The left front leg of a 32 g walking robot, 42 g laden, swings 26 degrees about an upright tube, 12.4 times a second, and has to cushion each step. Heights are from the floor at mid lift. The tube has a 0.6 mm bore from 10.65 to 24.8 mm, and a 1.1 mm long collar must grip the leg above it. A ball soldered to the leg from 9.4 to 10.6 mm bears on the tube's lower end and takes the foot's thrust. A flat lever at 8.4 mm drives the leg, holding it for 3 mm outboard of the tube's axis. The foot, a small cap, touches the floor 11 mm outboard and 13.9 mm forward of that axis. On the way the leg crosses over a 0.8 mm rail, 4.2 mm out and 5 mm up, while it rises and falls by 2 mm. From the lever to the foot it wears a black shrink sleeve, 1 mm across. The foot carries up to 0.2 N, or 1.8 N fore and aft if it jams before the motor cuts out, and should give 5 to 15 mm per newton. Ten a year.

Axle, lever arm and spring can be one piece of wire. I use 0.5 mm stainless spring wire, which turns in the 0.6 mm bore with 0.1 mm of play. The post runs up to 26.2 mm, enough for the collar.

At 8.4 mm the wire turns outboard and stays level for 3.3 mm, so that it lies flat in the lever. It then climbs to a knee 10.1 mm out and 10 mm high, and its sleeve passes about 0.7 mm over the rail at the bottom of the stroke. From there the shin slopes forward and down at 34 degrees to the foot. All bends have a 1 mm radius.

The give comes from the thigh twisting and the shin and post bending, about 9 mm per newton by estimate, still to be measured. Walking puts 0.2 N x 17.7 mm, or 290 MPa, into the wire; a jam's 1.8 N pushes fore and aft, 10.65 mm below the tube, and the lever adds 2.4 N at 2.25 mm below it. That makes 24.6 N mm, or 2,000 MPa, and such wire breaks at about 2,000. As drawn, then, the leg can't take a full jam: it bends for good. Before it is made, the motor's drive must be given a current limit, set to half the stall current. That holds a jam to 0.9 N at the foot and 1,000 MPa in the wire, and running takes only about a third of the stall current.

The model, in CadQuery:

```python
"""Left front leg."""

from math import atan2, cos, hypot, sin, tan
import cadquery as cq

LEFT = 1
FRONT, MIDDLE, REAR = range(3)
LEGS = [(10.1, 10, 11, -13.9, 5), (10.3, 10.6, 18.8, 1.6, 6), (10.1, 8.4, 18, 15.7, 14)]
HIP_Z, THIGH_ROOT, LEG_TOP_Z = 8.4, 3.3, 26.2
LEG_D, LEG_BEND_R = 0.5, 1  # the spring wire inside the black sleeve
TIP_D = 2
TIP_END = 0.5
TIP_R = 0.5


def bends(corners, radius):
    """For each inner corner of a wire: where its bend starts, its middle, and where it ends."""
    points = [cq.Vector(c) for c in corners]
    arcs = []
    for before, corner, after in zip(points, points[1:], points[2:]):
        back, ahead = (before - corner).normalized(), (after - corner).normalized()
        half = back.getAngle(ahead) / 2
        middle = corner + (back + ahead).normalized() * (radius / sin(half) - radius)
        arcs.append((corner + back * (radius / tan(half)), middle, corner + ahead * (radius / tan(half))))
    return arcs


def sole(station, side):
    """The knee, and the middle of the foot tip's end when its rim rests on the floor."""
    thigh, knee_z, along, aft, _ = LEGS[station]
    slope = atan2(knee_z - TIP_R, hypot(along - thigh, aft))
    foot_z = (TIP_D / 2 - TIP_R) * cos(slope) + TIP_R * (1 - sin(slope))
    return cq.Vector(thigh, 0, knee_z), cq.Vector(along, side * aft, foot_z)


def leg_path(station, side):
    """The thigh's root lies level, in the lever."""
    knee, foot = sole(station, side)
    rise = [(THIGH_ROOT, 0, HIP_Z)] if knee.z > HIP_Z else []
    return [(0, 0, LEG_TOP_Z), (0, 0, HIP_Z), *rise, knee, foot + (knee - foot).normalized() * TIP_END]


corners = leg_path(FRONT, LEFT)

edges = []
here = cq.Vector(corners[0])
for start, middle, end in bends(corners, LEG_BEND_R):
    edges.append(cq.Edge.makeLine(here, start))
    edges.append(cq.Edge.makeThreePointArc(start, middle, end))
    here = end
edges.append(cq.Edge.makeLine(here, corners[-1]))
path = cq.Wire.assembleEdges(edges)

result = (
    cq.Workplane("XY", origin=corners[0])
    .circle(LEG_D / 2)
    .sweep(path, transition="transformed")
)
```
